This shelf sits in the front left corner of a delivery robot. A swivel caster hangs below it; a lidar and a servo drive stand on top.

The origin is the corner between the lift tower's front face and the chassis web's outer face; x runs forward, y outward. The web ends at x = 153. The tray's side wall, 3 mm thick with its outer face at y = 141, ends at x = 113, and its top edge is level with the shelf's underside. The outer skirt turns the corner about (113, 81) with an inside radius of 68.8 mm.

Caster: centre (68, 66), plate 4 mm thick, four M8 x 12 bolts at 61.5 x 51.5 mm. Lidar pillars: M4, on a 56 mm square about (108, 76). Servo drive: M4 at (56, 36) and (56, 130). The caster brings 400 N standing; allow 1,000 N for braking and sills. 120 a year.

Bolts come from both sides and nobody can hold a nut between caster and electronics, so the shelf itself carries every thread. That sets its thickness: the M8 bolts reach 8 mm past the caster's plate, and a 10 mm plate takes them without letting them stand out under the electrics.

Strength is no issue. If only a strip as wide as the caster, 77 mm, spans the 139.5 mm from web to side wall, 1,000 N gives 35 N m and 27 MPa. Plain S235 will do, laser cut, tapped, then welded in and powder coated. The 3.3 mm holes for the M4 threads are drilled, as they are too small to laser through 10 mm.

The plate is 153 x 139.5 mm. Its outer edge ends at the middle of the side wall's top edge, which leaves a 1.5 mm ledge for the weld. A square front corner would lie 71 mm from the skirt's corner centre and foul it; a 35 mm radius brings that to 59 mm.

The part in OpenSCAD (millimetres):

```openscad
// Front left shelf. Carries a lidar and a servo drive, with a caster below.
//
// x and y count from the robot's middle, so the brief's corner lies at (232, 101); z = 0 is the shelf's underside.

$fn = 96;

PLATE_T = 3;
TRAY_W = 484;
WEB_Y = 98;
WEB_OUT = WEB_Y + PLATE_T;
CASTER_X = 300;
CASTER_Y = 167;
SHELF_T = 10;
CASTER_BOLTS = [for (x = [-30.75, 30.75], y = [-25.75, 25.75]) [x, y]];
TOWER_W = 88;
LIFT_X = 188;
TOWER_END = LIFT_X + TOWER_W / 2;
LIDAR_X = 340;
LIDAR_Y = 177;
LIDAR_SCREWS = [for (x = [-28, 28], y = [-28, 28]) [x, y]];
LIFT_SERVO_AT = [288, 184];
SERVO_EAR = 47;

end = 385;
corner = 35;
x0 = TOWER_END;
x1 = end;
y0 = WEB_OUT;
y1 = (TRAY_W - PLATE_T) / 2;
eps = 0.01;

module holes(d, points) {
    for (p = points)
        translate([p[0], p[1], -eps])
            cylinder(d = d, h = SHELF_T + 2 * eps);
}

module plate() {
    linear_extrude(SHELF_T)
        hull() {
            polygon([[x0, y0], [x1, y0], [x0, y1]]);
            translate([x1 - corner, y1 - corner])
                circle(corner);
        }
}

difference() {
    plate();
    translate([LIDAR_X, LIDAR_Y])
        holes(4, LIDAR_SCREWS);
    translate(LIFT_SERVO_AT)
        holes(4, [[0, -SERVO_EAR], [0, SERVO_EAR]]);
    translate([CASTER_X, CASTER_Y])
        holes(8, CASTER_BOLTS);
}
```
